One turning part has to work both the arms and the legs of a dancing toy, at 69 rpm and in light grease. It sits on a knurled 3 mm steel shaft that runs through a 1.6 mm plastic bearing plate; measured forward from that plate's front face, a slider lies from 0.3 to 2.7 mm and must be moved 4 mm up and down from its middle, and two slotted leg levers lie from 3.4 to 8.2 mm and must follow a point 4.8 mm off the axis, a quarter turn from the arms' throw. A washer behind the plate can take thrust. A child's push on a foot can load the front lever with 65 N at 7 mm from the plate, and 100,000 are needed a year.

Acetal slides well on plastic with little grease, and moulding makes both throws in one shot, so their quarter turn can't be assembled wrong.

- **Leg pin:** the 65 N acts 3.9 mm from its root. At about 4.3 mm there, the stress is 254 / 7.7 = 33 MPa. A 3 mm pin would see 96 MPa and fail.
- **Arm eccentric:** the pin's root has to stand on its face. The pin's axis is √(4² + 4.8²) = 6.25 mm from the eccentric's centre, and with the pin's radius that makes 8.4. The eccentric is therefore 17 mm across. It is 2.95 thick, a little more than the slider.
- **Journal:** 6 mm across and 2 long. It passes the plate and meets the washer, so the plate is held between washer and eccentric with 0.2 mm at each face.
- **Bore:** 2.92 mm and blind, so the shaft stops at its bottom.
- A 6.4 mm hole cores the thick side of the eccentric.

CAD program (CadQuery, mm):

```python
"""Crank."""

from math import radians, tan
import cadquery as cq

PIN_DRAFT = 0.6
PLAY = 0.2
LEAD = 0.4
LEG_Y = -4
LEG_LEVER_T = 2.2
LEG_LEVER_GAP = 0.15
FRAME_Y = (1.8, 3.4)
OUTPUT_Y = 12
SHAFT_Y = (-0.5, 16.6)
CRANK_PRESS_BORE = 2.92
JOURNAL_D = 6
WASHER_T = 0.8
SPRING_Y = (4.4, OUTPUT_Y)
LEG_THROW, CRANK_PIN_D, ARM_THROW, ECCENTRIC_D = 4.8, 4.2, 4, 17


def post(d, tip, root, x, z, lead):
    """A drafted post along y at (x, z): d across at its tip, wider toward its root, which lies behind; lead chamfers the tip."""
    length = root - tip
    cone = cq.Solid.makeCone(d / 2, d / 2 + length * tan(radians(PIN_DRAFT)), length, cq.Vector(x, tip, z), cq.Vector(0, 1, 0))
    return cq.Workplane(obj=cone).faces("<Y").edges().chamfer(lead)


def make_crank():
    """An eccentric for the arms' slider and, a quarter turn from it, a pin for the legs. The bearing plate (FRAME_Y) lies round the journal, between the eccentric and the washer; its front face is at y = 1.8, and forward is -y."""
    front, rear, end = LEG_Y + LEG_LEVER_GAP + LEG_LEVER_T + 0.3, FRAME_Y[0] - PLAY, SPRING_Y[0] - WASHER_T
    eccentric = (
        cq.Workplane("XZ", origin=(ARM_THROW, rear, 0))
        .circle(ECCENTRIC_D / 2)
        .extrude(rear - front)
        .faces("<Y").edges().chamfer(LEAD)
    )
    pin = post(CRANK_PIN_D - 0.05, LEG_Y - LEG_LEVER_T - 1.6, front + LEAD, 0, LEG_THROW, lead=2 * LEAD)
    journal = cq.Workplane("XZ", origin=(0, end, 0)).circle(JOURNAL_D / 2).extrude(end - rear)
    opening = cq.Workplane("XZ", origin=(ARM_THROW + 3.1, rear, 0)).circle(6.4 / 2).extrude(rear - front)
    return (
        eccentric.union(pin).union(journal)
        .faces(">Y").workplane(origin=(0, end, 0))
        .cskHole(CRANK_PRESS_BORE, CRANK_PRESS_BORE + 2 * 0.3, 90, depth=end - SHAFT_Y[0])
        .cut(opening)
    )


result = make_crank()
```
